Core of a slim wing servo (35 g limit); 4,000 a year. Datum: centre of upper joint face, x toward the lead, z up.

- Clamped between cover (z 0) and lower case (z -9.2), both 30 x 10 mm, by M1.6 screws on 27 x 7 mm.
- Axes at y 0: motor x -7.9, 1 mm gear pin -2.8, 1.5 mm pin 2.7, output 8.7.
- Motor: 10 mm diameter, face z -6.2, nose 3.5 x 0.5 mm; its 2.9 mm pinion reaches z -3.5.
- Gears: 8.45 mm across above z -4.75 on the thin pin; 8.8 mm above -3.97 on the thick.
- Output bearing: 7 x 2.5 mm, underside z -6.7, 120 N.
- Output lug: 4 mm radius, 2.9 mm wide, z -3.9 upward, toward +x at mid travel; stop it at ±75° against 0.82 N m.
- Sensor: 7 mm wide, face z -7.2, M1.6 at (3.4, -2).
- Board: face y 1.45, M1.6 at x 2, z -12.5.
- Cover pocket: 8.4 mm at x -8.4; chamber 9 mm wide. Lower bay: 14.4 x 8.6 mm, centred x 5.
- Lead grommet: opening 2.6 mm wide, rising 0.3 mm above the lower joint.

The motor and the lower ends of all gear axes belong in one piece, so this is milled from 6061-T6, light enough for the mass limit. Pin holes and bearing seat are finished together, with the pin holes in a 0.024 mm position zone from the seat. Pins and bearing are pressed in 0.01 mm tight.

Recesses of 8.7 and 9 mm clear the gears and leave at least 0.5 mm of side wall. A 1.3 mm floor separates the thin pin's gears from the motor. The motor bore is wider than the case, so 4.4 mm windows remove its feather edges.

An 8.36 mm pilot and two lips, with 0.02 mm of room a side, locate the cover. A 1.2 mm spigot locates the lower case. The board gets a 2.5 mm thick post, tapped through.

The lug meets the recess ends over about 1.26 mm². Stall gives 231 N there, or 180 MPa. Half the 3.6 mm height of contact would double that, beyond the alloy's yield of about 275 MPa.

The part in CadQuery (millimetres):

```python
"""Middle section. Origin: the middle of its upper joint face."""

from math import asin, cos, degrees, radians, sin
import cadquery as cq

CASE_L, CASE_W, CASE_R = 30, 10, 0.9
MIDDLE_H = 9.2
LEAD_IN = 0.3  # chamfer where one piece enters another
SCREW_X, SCREW_Y = 13.5, 3.5
SCREW_D = 1.6
SCREW_CLEAR = 1.7
CENTRES = (5.1, 5.5, 5.5, 5.5, 6)
FACES = (0.6, 0.6, 0.9, 2, 3.25)  # at stall the steel flanks bear 2280 MPa at most, at the rated torque 1130
PIN_D = (1, 1.5)  # pin A, the thin one, and pin B, the thick one
PIN_LEAD = 0.15
PIN_PRESS, BEARING_PRESS = 0.01, 0.01  # interference on the diameter
SHIM_T = 0.15
END_FLOAT = 0.03
OUTPUT_X, DECK_Z, MOTOR_Z = 8.7, -4.9, -6.2  # the pins stand level with the motor's face
PIN_X = (OUTPUT_X - CENTRES[4] - CENTRES[3], OUTPUT_X - CENTRES[4])
MOTOR_X = PIN_X[0] - CENTRES[0]
STAGE_GAP = SHIM_T + END_FLOAT
STAGE_Z = [DECK_Z + SHIM_T + sum(FACES[:k]) + k * STAGE_GAP for k in range(len(FACES))]
STEP_Z = STAGE_Z[1] - SHIM_T  # the deck under the second gear
DECK_HOLES = [(x, d - PIN_PRESS, mouth) for x, d, mouth in zip(PIN_X, PIN_D, (DECK_Z, STEP_Z))]
LOWER_BEARING = (2.5, 7, 2.5)
JOURNAL_LEAD = 0.15
LOWER_SEAT_D = LOWER_BEARING[1] - BEARING_PRESS
LOWER_BEARING_Z = -6.7
LUG_W = 2.9
STOP_ANGLE = 75
MOTOR_NOSE = 3.5
POT_W = 7
POT_R = 1.5
POT_Z = -7.2
POT_PLAY = 0.1
POT_EAR_W = 3
POT_SCREW_X = 3.4
POT_SCREW_Y = (POT_EAR_W - POT_W) / 2
CHAMBER_W = 9
LOWER_RELIEF_D = 5.6
BEARING_ENTRY_D = 7.35
RUN_OUT_DEPTH, RUN_OUT_W = 0.1, 0.6  # an undercut at the foot of the bearing seat, for its reamer
WHEEL_RECESS_D, PINION_RECESS_D, PIN_RELIEF_D, GEAR_ROOM_Z, STOP_R = (8.7, 9), 6.4, 2.5, -0.3, 0.75
PILOT_X = -8.4
PILOT_D = 8.4
LIP_X, LIP_L, LIP_H, LIP_PLAY = 5.7, 2, 1.2, 0.02
MOTOR_BORE = 10.1
WINDOW_W = 4.4
BAY_W = 8.6
BAY_FROM = -2.2
BAY_END = 12.2
BAY_R = 2.2
SPIGOT_Z, SPIGOT_PLAY = -MIDDLE_H - LIP_H, 0.05  # the spigot fills the bay's mouth and locates the lower case
POST_W, POST_T, POST_H, POST_R, POST_ROOM = 3.8, 2.5, 4, 0.3, 2.3  # carries the board
BOARD_TO = (8.4, 4.2)
BOARD_X, BOARD_Y, BOARD_Z = 3.9, 1.45, SPIGOT_Z - BOARD_TO[0]  # its upper edge lies against the spigot
BOARD_SCREW = (6.3, 1.9)
POST_X, BOARD_SCREW_Z = BOARD_X - BOARD_SCREW[1], BOARD_Z + BOARD_SCREW[0]
LEAD_DROP = 2.3
NECK_W = 2.6
NECK_H = 5.2
NECK_L = 1
HEEL_ROOM_W = 4.2
HEEL_ROOM_R = 0.8
SCREW_PLACES = [(sx * SCREW_X, sy * SCREW_Y) for sx in (-1, 1) for sy in (-1, 1)]


def polar(radius, angle):
    return radius * cos(radians(angle)), radius * sin(radians(angle))


def at(x, y, z):
    return cq.Workplane("XY", origin=(x, y, z))


def pilot_for(diameter):
    """The stock drill that leaves about 0.07 a side for the sizing broach."""
    return round(20 * (diameter - 0.14)) / 20


def stop_room():
    """What the stop lug sweeps, about the output's axis."""
    apex_x = -LUG_W / 2 / sin(radians(STOP_ANGLE))
    corner_x, corner_y = polar(CHAMBER_W / 2, STOP_ANGLE + degrees(asin(LUG_W / CHAMBER_W)))
    return (
        at(OUTPUT_X, 0, STEP_Z)
        .moveTo(apex_x, 0)
        .lineTo(corner_x, -corner_y)
        .threePointArc((CHAMBER_W / 2, 0), (corner_x, corner_y))
        .close()
        .extrude(GEAR_ROOM_Z - STEP_Z)
        .edges("|Z and (>Y or <Y)")
        .fillet(STOP_R)
    )


def pot_room():
    """About the output's axis: round toward the cable, square toward the motor, with the potentiometer's ear."""
    half = (POT_W + POT_PLAY) / 2
    ear_x = POT_SCREW_X - OUTPUT_X
    ear_top = POT_SCREW_Y + (POT_EAR_W + POT_PLAY) / 2
    return (
        at(OUTPUT_X, 0, SPIGOT_Z)
        .moveTo(0, half)
        .lineTo(POT_R - half, half)
        .tangentArcPoint((-half, half - POT_R), relative=False)
        .lineTo(-half, ear_top)
        .lineTo(ear_x, ear_top)
        .tangentArcPoint((ear_x, -half), relative=False)
        .lineTo(0, -half)
        .threePointArc((half, 0), (0, half))
        .close()
        .extrude(POT_Z - SPIGOT_Z)
    )


middle = at(0, 0, -MIDDLE_H).rect(CASE_L, CASE_W).extrude(MIDDLE_H).edges("|Z").fillet(CASE_R)

# pilot and lips for the cover
pilot = at(PILOT_X, 0, 0).circle(PILOT_D / 2 - LIP_PLAY).extrude(LIP_H).faces(">Z").edges().chamfer(LEAD_IN)
lips = (
    at(LIP_X, 0, 0)
    .rect(LIP_L, CHAMBER_W - 2 * LIP_PLAY)
    .extrude(LIP_H)
    .faces(">Z")
    .edges("|X")
    .chamfer(LEAD_IN)
)
middle = middle.union(pilot).union(lips)

# spigot for the lower case
spigot = (
    at((BAY_FROM + BAY_END) / 2, 0, SPIGOT_Z)
    .rect(BAY_END - BAY_FROM - 2 * SPIGOT_PLAY, BAY_W - 2 * SPIGOT_PLAY)
    .extrude(LIP_H)
    .edges("|Z")
    .fillet(BAY_R - SPIGOT_PLAY)
)
middle = middle.union(spigot.faces("<Z").edges().chamfer(LEAD_IN))

# its chamfer stops short of the post
post_room = at(POST_X, BAY_W / 2, SPIGOT_Z).rect(POST_W + 2 * POST_ROOM, 2 * BAY_R).extrude(LIP_H)
middle = middle.union(spigot.intersect(post_room))

# post for the board
post = (
    at(POST_X, BOARD_Y + POST_T / 2, SPIGOT_Z)
    .rect(POST_W, POST_T)
    .extrude(-POST_H)
    .edges("|Z")
    .fillet(POST_R)
)
middle = (
    middle.union(post)
    .copyWorkplane(cq.Workplane("XZ", origin=(POST_X, BOARD_Y, BOARD_SCREW_Z)))
    .hole(SCREW_D, POST_T)
)

for x, diameter, floor in ((MOTOR_X, PINION_RECESS_D, DECK_Z), *zip(PIN_X, WHEEL_RECESS_D, (DECK_Z, STEP_Z)),
                           (OUTPUT_X, CHAMBER_W, GEAR_ROOM_Z), (OUTPUT_X, BEARING_ENTRY_D, STEP_Z)):
    middle = middle.cut(at(x, 0, floor).circle(diameter / 2).extrude(MIDDLE_H))

middle = middle.cut(stop_room())  # recess whose ends stop the lug

middle = (
    middle.copyWorkplane(at(OUTPUT_X, 0, STEP_Z))
    .cskHole(LOWER_SEAT_D, LOWER_SEAT_D + 2 * JOURNAL_LEAD, 90, STEP_Z - LOWER_BEARING_Z)
    .copyWorkplane(at(OUTPUT_X, 0, STEP_Z))
    .hole(LOWER_RELIEF_D, STEP_Z - POT_Z)
    .cut(at(OUTPUT_X, 0, LOWER_BEARING_Z).circle(LOWER_SEAT_D / 2 + RUN_OUT_DEPTH).extrude(RUN_OUT_W))
)

for x, diameter, mouth in DECK_HOLES:  # the pilots go through, for the broach's chips; pin A stops on the motor, pin B on the step
    middle = (
        middle.copyWorkplane(at(x, 0, mouth))
        .cskHole(diameter, diameter + 2 * PIN_LEAD, 90, mouth - MOTOR_Z)
        .copyWorkplane(at(x, 0, mouth))
        .hole(pilot_for(diameter), mouth - POT_Z)
    )

# motor bore, windows and the way out of pin A's hole
middle = (
    middle.cut(at(MOTOR_X, 0, SPIGOT_Z).circle(MOTOR_BORE / 2).extrude(MOTOR_Z - SPIGOT_Z))
    .cut(at(MOTOR_X, 0, SPIGOT_Z).rect(WINDOW_W, 2 * CASE_W).extrude(MOTOR_Z - SPIGOT_Z))
    .cut(at(PIN_X[0], 0, SPIGOT_Z).circle(PIN_RELIEF_D / 2).extrude(MOTOR_Z - SPIGOT_Z))
    .cut(
        cq.Workplane(
            obj=cq.Solid.makeCone(
                MOTOR_BORE / 2 + LEAD_IN, MOTOR_BORE / 2, LEAD_IN, pnt=cq.Vector(MOTOR_X, 0, -MIDDLE_H)
            )
        )
    )
)

# pilot for the motor's nose
motor_face = cq.Plane(origin=(MOTOR_X, 0, MOTOR_Z), xDir=(1, 0, 0), normal=(0, 0, -1))
middle = middle.copyWorkplane(cq.Workplane(motor_face)).cskHole(
    MOTOR_NOSE, MOTOR_NOSE + 2 * PIN_LEAD, 90, DECK_Z - MOTOR_Z
)

# the potentiometer's pocket, open to pin B's hole
middle = (
    middle.cut(pot_room())
    .cut(at(PIN_X[1], 0, SPIGOT_Z).circle(PIN_RELIEF_D / 2).extrude(POT_Z - SPIGOT_Z))
    .copyWorkplane(at(POT_SCREW_X, POT_SCREW_Y, STEP_Z))
    .hole(SCREW_D, STEP_Z - POT_Z)
)

# seat for the grommet's neck and heel
seat_h = LIP_H + NECK_H / 2 - LEAD_DROP
neck = at(OUTPUT_X, 0, SPIGOT_Z).rect(CASE_L / 2, NECK_W, centered=(False, True)).extrude(seat_h)
heel = (
    at(OUTPUT_X, 0, SPIGOT_Z)
    .rect(CASE_L / 2 - NECK_L - OUTPUT_X, HEEL_ROOM_W, centered=(False, True))
    .extrude(seat_h)
    .edges("|Z")
    .fillet(HEEL_ROOM_R)
)
middle = middle.cut(neck).cut(heel)

middle = middle.copyWorkplane(at(0, 0, 0)).pushPoints(SCREW_PLACES).hole(SCREW_CLEAR)

result = middle
```
